Design the shaft of a quadcopter motor, 12,000 a year. It turns at 28,000 rpm, and a pilot must be able to draw the rotor out by hand after undoing one screw from below.

Heights from the motor's mounting face:
- two bearings, 4 mm bore, at 2.2 to 6.2 and 8.6 to 12.6; their inner rings are 5.6 mm across
- a light-alloy rotor hub, 5.5 mm bore, from 13.9 to 16.5, to be pressed on
- a propeller hub with a 5.02 mm bore, from 16.5 to 23.5
- an M5 lock nut above it, 6.5 mm high, whose nylon ring at the top must be engaged

The nut is tightened to 800 N. The propeller pulls upward with 13.4 N and takes up to 0.164 N m. The retaining screw must not squeeze the bearings.

Drawing the rotor out by hand rules out a press fit in the bearings. The journal is ground to 3.99 mm and slides through both inner rings. An M2.5 screw and washer hold it from below. The shaft ends at 2.1, 0.1 mm below the lower bearing, so the washer seats on the shaft and leaves the balls free.

Above the bearings a 5.4 mm step meets only the inner ring. A 6.6 mm collar then carries the rotor hub, pressed on a 5.53 mm seat. The M5 end rises to 30.0, the full height of the nut, so it passes the nylon ring.

A 2.05 mm bore runs right through. It is the tapping drill for M2.5 and saves about 0.7 g. The M5 thread keeps about 10.9 mm² round it, so 800 N gives 73 MPa.

The steel is 42CrMo4, turned, drilled, hardened, and ground on journal and press seat.

The part in FreeCAD (millimetres):

```python
"""Motor shaft."""

import FreeCAD as App
import Part
from FreeCAD import Vector

BEARING_BORE = 4
JOURNAL_D = BEARING_BORE - 0.01  # ground to 3.987 to 3.992: it slides through both inner rings, and the bell lifts off once its screw is out
LOWER_BEARING_Z = 2.2
TUBE_TOP = 12.6
BELL_ROOF_Z = 13.9
BELL_SEAT_Z = 16.5
BELL_BORE, PRESS = 5.5, 0.03
COLLAR_D, COLLAR_Z, ABUTMENT_D = 6.6, BELL_ROOF_Z, 5.4
SHAFT_M = 5
SHAFT_OUT = 13.5
SHAFT_HOLLOW = 2.05
END_FLOAT = 0.1  # the washer seats on the shaft's end, so the screw does not load the balls
SHAFT_Z, SHAFT_TOP = LOWER_BEARING_Z - END_FLOAT, BELL_SEAT_Z + SHAFT_OUT
SHAFT_SEAT_D, SHAFT_SEAT_TOP = BELL_BORE + PRESS, BELL_SEAT_Z - 0.3
SHAFT_SCREW_M = 2.5
SHAFT_SCREW_DEPTH = 6


def section(points):
    """A half section (radius, z) to revolve about z."""
    return Part.Face(Part.makePolygon([Vector(r, 0, z) for r, z in points + points[:1]]))


shaft = section([(0, SHAFT_Z), (JOURNAL_D / 2 - 0.2, SHAFT_Z), (JOURNAL_D / 2, SHAFT_Z + 0.2), (JOURNAL_D / 2, TUBE_TOP), (ABUTMENT_D / 2, TUBE_TOP), (ABUTMENT_D / 2, TUBE_TOP + 0.3),
                 (COLLAR_D / 2, TUBE_TOP + 0.3), (COLLAR_D / 2, COLLAR_Z), (SHAFT_SEAT_D / 2, COLLAR_Z), (SHAFT_SEAT_D / 2, SHAFT_SEAT_TOP - 0.4), (SHAFT_M / 2, SHAFT_SEAT_TOP),
                 (SHAFT_M / 2, SHAFT_TOP - 0.5), (SHAFT_M / 2 - 0.5, SHAFT_TOP), (0, SHAFT_TOP)]).revolve(Vector(0, 0, 0), Vector(0, 0, 1), 360)
shaft = shaft.cut(Part.makeCylinder(SHAFT_HOLLOW / 2, SHAFT_TOP))
shaft = shaft.cut(Part.makeCylinder(SHAFT_SCREW_M / 2, SHAFT_SCREW_DEPTH, Vector(0, 0, SHAFT_Z)))

result = shaft.removeSplitter()
Part.show(result)
```
